Where each arm of a crop-spraying drone leaves the hub, a fine seam surrounds it that should be shielded from spray and dust. The arm is an octagon, 35 mm across flats with 4 mm corner radii. The hub's face leans 1° from square to it, outward toward the top, and the seam's sides lie up to 19 mm from the arm's axis and rise to 20 mm above it. The next fitting on the arm begins 54 mm out from that face. The cover carries no load, but must stay put under vibration and pesticide mist, and go on from the arm's free end before the joint there is fitted. The product has six; 3,000 are needed a year.

The cover has to grip an eight-sided arm and lie against a face without fasteners, so I make it a rubber ring. EPDM stands weather and water-based spray, and compression moulding forms the ring in one step.

The hole is an octagon 34.2 mm across, 0.8 mm smaller than the arm. The rubber stretches by about 2 %, enough to hold its place yet still slide along the arm by hand.

The ring is 57 mm across, 59 over its ribs. The seam's top corners lie √(19² + 20²) = 27.6 mm from the axis, and the ring reaches 28.5 mm, so it covers them by 0.9 mm. A ring 50 mm across would shield the seam's sides only to 16 mm above the axis and leave the last 4 mm open. It is 13 mm long, so it sits firmly on the arm and doesn't curl. The flat back is pushed against the hub by hand: to follow the face's 1° the ring tips by 0.2 mm over its length, and the rubber, 0.4 mm tight on each side, gives that much. The back is also the mould's parting face; the outside steps in toward the front, so the ring leaves the cavity freely. Forty-four small ribs run round the rim.

The model, in CadQuery:

```python
"""Collar."""

import math
import cadquery as cq

DRAFT = 1

STUB = 35
STUB_CORNER = 4
COLLAR_D, COLLAR_L, COLLAR_RIBS = 59, 13, 44  # over the ribs; the ring itself, 2 mm less, covers the seam's corners, 27.6 from the axis
STRETCH = 0.8  # the hole is moulded so much smaller than the arm

r = COLLAR_D / 2

ring = (
    cq.Workplane("XZ")
    .polyline([(0, 0), (r - 1, 0), (r - 1.2, COLLAR_L - 2.5), (r - 3, COLLAR_L - 2), (r - 3.4, COLLAR_L), (0, COLLAR_L)])
    .close()
    .revolve(360, (0, 0), (0, 1))
)

ribs = (
    cq.Workplane("XY")
    .polarArray(r - 1, 0, 360, COLLAR_RIBS)
    .rect(2, 2)
    .extrude(COLLAR_L - 3, taper=DRAFT)
)

# an octagon with flats on the axes
hole = (
    cq.Workplane("XY")
    .transformed(rotate=(0, 0, 22.5))
    .polygon(8, (STUB - STRETCH) / math.cos(math.radians(22.5)))
    .extrude(COLLAR_L)
    .edges("|Z")
    .fillet(STUB_CORNER)
)

result = ring.union(ribs).cut(hole)
```
